One of two conductors on a relay's 16.8 x 31 mm ceramic carries 35 A of mains current to a thyristor chip and leads away its 16.5 W. From the ceramic's centre, it is soldered to the chip, 8.9 mm square, centred 2.7 mm left and 1.1 mm down; a terminal's toe, 3.7 to 7.2 mm left and 9.8 to 13.6 mm down; a pin's foot, 4.3 to 6.5 mm left and 6.3 to 9.3 mm down; and a strap, 4.8 to 7.1 mm left and 8.0 to 13.6 mm up. Under gel it keeps 1 mm from the ceramic's edge, 1.5 mm from the other pole's land, which covers all to the right of a line 3.5 mm right and, above 5.1 mm up, of a line 2.0 mm left, and 0.5 mm from a gate pad that starts 3.0 mm left, 7.3 mm down; 50,000 are needed a year.

Four soldered joints and a hot chip have to share one conductor, so the land is a strip with a square beside it. It is blanked from 0.3 mm copper foil and brazed to the ceramic.

The strip, 3.9 x 29 mm, runs along the left edge and links terminal, pin and strap. The longest run, from toe to strap, is about 18 mm. Its resistance is 0.0172 x 0.018 / (3.9 x 0.3) = 0.26 milliohm, so even the full 35 A makes only 0.3 W there, against 16.5 W in the chip. Thicker foil would gain little.

The square is 9.4 mm wide and leaves 0.25 mm for solder all round the chip. It ends 2.0 mm right and 3.6 mm up, which keeps 1.5 mm to the other land on both sides. The strip's inner edge, 3.5 mm left, keeps the 0.5 mm to the gate pad. All corners have a radius of 0.5 mm.

The part in build123d (millimetres):

```python
"""Copper land L1."""

from build123d import *

CORNER_R = 0.5  # corners of stamped outlines
CERAMIC = (16.8, 31, 0.63)
FOIL_T = 0.3
MARGIN = 1
LAND_GAP = 1.5
BACKING = (CERAMIC[0] - 2 * MARGIN, CERAMIC[1] - 2 * MARGIN)
CHIP_SEAT = 9.4
CHIP_X, LAND_W = (BACKING[0] - CHIP_SEAT) / 2, BACKING[0] - CHIP_SEAT - LAND_GAP
CHIPS = [(-CHIP_X, -1.1), (CHIP_X, 9.8)]
chip = CHIPS[0]

side = 1 if chip[0] > 0 else -1
with BuildPart() as land:
    with BuildSketch() as outline:
        with Locations((side * (BACKING[0] - LAND_W) / 2, 0)):
            Rectangle(LAND_W, BACKING[1])
        with Locations(chip):
            Rectangle(CHIP_SEAT, CHIP_SEAT)
        fillet(outline.vertices(), CORNER_R)
    extrude(amount=FOIL_T)

result = land.part
```
